One contact, from a module's card to the main board. Heights are above the board, y is behind the port mouth, mm.

The card is 1.0 thick with its middle at 6.6. This contact touches the pad on the board side, at y 41.4, and needs about 0.75 N there. A plastic carrier, 0.8 thick, is moulded round it from y 51.6 rearward. The pad's centre lies 0.2 to the -x side of the carrier's mid-plane. Between them the beam runs in a groove that narrows to 0.30. The board hole is plated, 0.60 finished, at y 52.8 on the mid-plane, in a board 1.5 or thicker that may not be heated.

It carries 1 A with 35 milliohm at most, over 100 card insertions. 2.4 million are needed a year, on a reel for moulding.

Spring force and conductivity together suggest phosphor bronze; I take hard CuSn4, 0.2 thick. A fast progressive die cuts it flat. The beam bends in the plane of the strip, so its outline sets the force, and the only bend is a jog of 0.2 that brings it onto its pad.

The rounded point stands 0.11 from the card's middle when free, so a nominal card moves it 0.39. The beam tapers from 0.8 deep to 0.4 near the point. At the carrier, 10.2 behind the point, it bears 0.75 x 10.2 / 0.0213 = 359 MPa.

The path is about 17 long. At 0.16 mm² that is 17 / 0.16 x 0.086 = 9 milliohm, and about 12 with the taper.

Since solder is out, the tail is a needle eye 0.72 wide and 2.2 long, which closes a little in the 0.60 hole. Gold over nickel on the point resists wear; the tail gets tin.

CAD program (OpenSCAD, mm):

```openscad
// Contact A1, drawn upside down: z runs from the cage's roof to the board's face at 25.5, so a height above the board is 25.5 - z.

$fn = 96;
EPS = 0.01;

T = 0.25;
LATCH_T = 0.3;  // sheet of the latch plates
PORT_H = 8.95;
HEIGHT = 25.25;
DEPTH = 63;
MID = HEIGHT / 2;  // middle of the band
SEAT = HEIGHT + T;  // the face that seats on the board, 25.5 from the roof
LEG_Z = MID - PORT_H - T - LATCH_T / 2;  // from the middle of the band to each leg of a latch plate
TAIL_PIN = [2.2, 0.45, 0.72, 0.36];  // length, neck, width, eye
NOSE_Y = 38.4;
CARD_Z = 2.85;  // the SFP card lies 2.75 over the module's belly, and that 0.1 over the port's floor
SLOT_Z = MID + LEG_Z + LATCH_T / 2 + CARD_Z;
WAFER_T = 0.8;
CONTACT_T = 0.2;
RUN_W = 0.8;
RUN_R = 0.9;
RUN_Z = 0.9;
JOG = 0.2;
JOG_Y = [49.6, 50.5];
JOG_R = 0.4;
BEAM_Y = 49;
POINT_Y = 41.4;
POINT_R = 0.5;  // the card of 1.0 bends each beam by 0.39, against 0.75 N
// from the slot's middle; a third number is the radius of that corner
BEAM = [
    [BEAM_Y, RUN_Z - RUN_W / 2],
    [POINT_Y + 1.2, 0.45],
    [POINT_Y, 0.08, POINT_R],
    [POINT_Y - 1.1, 0.58],
    [POINT_Y - 1, 0.78],
    [POINT_Y, 0.5],
    [POINT_Y + 1.2, 0.85],
    [BEAM_Y, RUN_Z + RUN_W / 2]
];
TAIL_Y = 52.8;


function xy(p) = [p[0], p[1]];
function unit(v) = v / norm(v);
function angle_of(v) = atan2(v[1], v[0]);

// Points of an arc, both ends included.
function arc(centre, r, from, to) =
    let (steps = max(2, ceil($fn * abs(to - from) / 360)))
    [for (i = [0 : steps])
        let (a = from + (to - from) * i / steps)
        centre + r * [cos(a), sin(a)]];

// Centre of the circle through three points.
function circumcentre(a, b, c) =
    let (u = b - a, v = c - a, uu = u * u, vv = v * v)
    a + [v[1] * uu - u[1] * vv, u[0] * vv - v[0] * uu] / (2 * cross(u, v));

// The arc that rounds corner p between its neighbours a and b.
function fillet(a, p, b, r) =
    let (
        u = unit(a - p),
        v = unit(b - p),
        angle = acos(u * v),
        centre = p + unit(u + v) * r / sin(angle / 2),
        start = angle_of(p + u * r / tan(angle / 2) - centre),
        sweep = -sign(cross(u, v)) * (180 - angle)
    )
    arc(centre, r, start, start + sweep);

// An outline with each corner [x, y, radius] rounded and each [x, y] left sharp.
function rounded(points) =
    let (n = len(points))
    [for (i = [0 : n - 1])
        each (len(points[i]) < 3
            ? [points[i]]
            : fillet(xy(points[(i + n - 1) % n]), xy(points[i]),
                     xy(points[(i + 1) % n]), points[i][2]))];


// A needle-eye pin that stands on the board's seat, with a stem below. The eye runs on past all that is wider than the hole.
module pin(length, neck, width, eye, stem = 0) {
    foot = 0.2 * length;
    belly = 0.52 * length;
    tip = 0.2 * neck;
    start = [neck / 2, foot];
    end = [tip, length];
    centre = circumcentre(start, [width / 2, belly], end);
    side = concat(
        [[neck / 2, -stem]],
        arc(centre, norm(start - centre), angle_of(start - centre), angle_of(end - centre))
    );
    translate([TAIL_Y, SEAT])
        difference() {
            polygon(concat(
                side,
                [for (i = [len(side) - 1 : -1 : 0]) [-side[i][0], side[i][1]]]
            ));
            translate([0, belly])
                scale([eye / 2, belly - foot])
                    circle(r = 1);
        }
}


// The sheet of the contact, with its jog from the row to the middle of the wafer.
module jogged_strip() {
    half = CONTACT_T / 2;
    shift = half * tan(atan2(JOG, JOG_Y[1] - JOG_Y[0]) / 2);
    linear_extrude(2 * HEIGHT)
        polygon(rounded([
            [-JOG - half, NOSE_Y],
            [-JOG - half, JOG_Y[0] + shift, JOG_R + CONTACT_T],
            [-half, JOG_Y[1] + shift, JOG_R],
            [-half, DEPTH],
            [half, DEPTH],
            [half, JOG_Y[1] - shift, JOG_R + CONTACT_T],
            [-JOG + half, JOG_Y[0] - shift, JOG_R],
            [-JOG + half, NOSE_Y]
        ]));
}


// Beam and run in one outline, up to the root of the tail's pin.
module beam_and_run() {
    run_z = SLOT_Z + RUN_Z;
    bend = [TAIL_Y - RUN_R, run_z + RUN_R];
    polygon(concat(
        [for (p = rounded(BEAM)) p + [0, SLOT_Z]],
        arc(bend, RUN_R - RUN_W / 2, -90, 0),
        [[TAIL_Y - RUN_W / 2, HEIGHT], [TAIL_Y + RUN_W / 2, HEIGHT]],
        arc(bend, RUN_R + RUN_W / 2, 0, -90)
    ));
}


// Beam, jog into its row, run and press-fit tail.
module make_contact() {
    intersection() {
        rotate([90, 0, 90])
            linear_extrude(2 * WAFER_T, center = true)
                union() {
                    beam_and_run();
                    pin(TAIL_PIN[0], TAIL_PIN[1], TAIL_PIN[2], TAIL_PIN[3], stem = T + EPS);
                }
        jogged_strip();
    }
}


make_contact();
```
